When a robotic mower docks, a sprung contact presses rearward with 5 N on this terminal at its nose and feeds it 1.5 A. Take the fixing stud as datum: an M4 screw passes up through the housing's flat underside, with an O-ring in a 7.7 mm groove round it, and a 3.8 mm peg stands 11 mm ahead. The contact meets a vertical face 46 mm ahead of the stud, 10 to 20 mm below the underside. A plastic wall 44.6 mm ahead can back that face, between fins 18 mm apart. Rain and thousands of dockings must not spoil the surface. The mower has two, so 100,000 a year.

The terminal must conduct, spring back and resist corrosion. Phosphor bronze does this, with nickel plating for a durable contact face. It is a 1 mm strip, 16 mm wide, pierced and bent once in a progressive die.

The horizontal leg lies against the housing and covers the O-ring's groove. Two 4.2 mm holes take the screw and the peg, so one screw holds the strip and the peg stops it turning. It runs 10 mm behind the stud.

The other leg hangs 26 mm down, with its face 46 mm ahead. Below the 2 mm inside bend it is flat over the whole 10 to 20 mm zone. At 15 mm, the contact's 5 N would bend it at 75 / 2.67 = 28 MPa with nothing behind it. The horizontal leg flexes too: over the 42 mm from the screw's head to the bend it turns by 75 x 42 / (110,000 x 1.33) = 0.0215 rad, which alone would take the foot, 25 mm lower, back 0.54 mm. So an ordinary docking already rests the foot on the plastic wall, 0.4 mm behind, and the wall takes the rest of a harder one. At 16 mm wide it has about 1 mm to each fin.

The part in CadQuery (millimetres):

```python
"""Charging strip. Its top lies against the housing at z = 0; the dock's contact meets the hanging leg."""

import cadquery as cq

CONTACT_PEG = 11
STRIP_W, STRIP_T, STRIP_BEND, STRIP_HOLE = 16, 1, 2, 4.2
STRIP_TAIL, STRIP_REACH, STRIP_DROP = 10, 46, 26

strip = (
    cq.Workplane("YZ")
    .moveTo(-STRIP_TAIL, 0)
    .lineTo(STRIP_REACH - STRIP_T - STRIP_BEND, 0)
    .tangentArcPoint((STRIP_REACH, -STRIP_T - STRIP_BEND), relative=False)
    .lineTo(STRIP_REACH, -STRIP_DROP)
    .lineTo(STRIP_REACH - STRIP_T, -STRIP_DROP)
    .lineTo(STRIP_REACH - STRIP_T, -STRIP_T - STRIP_BEND)
    .tangentArcPoint((STRIP_REACH - STRIP_T - STRIP_BEND, -STRIP_T), relative=False)
    .lineTo(-STRIP_TAIL, -STRIP_T)
    .close()
    .extrude(STRIP_W / 2, both=True)
    .copyWorkplane(cq.Workplane("XY"))
    .pushPoints([(0, 0), (0, CONTACT_PEG)])
    .hole(STRIP_HOLE)
)

result = strip
```
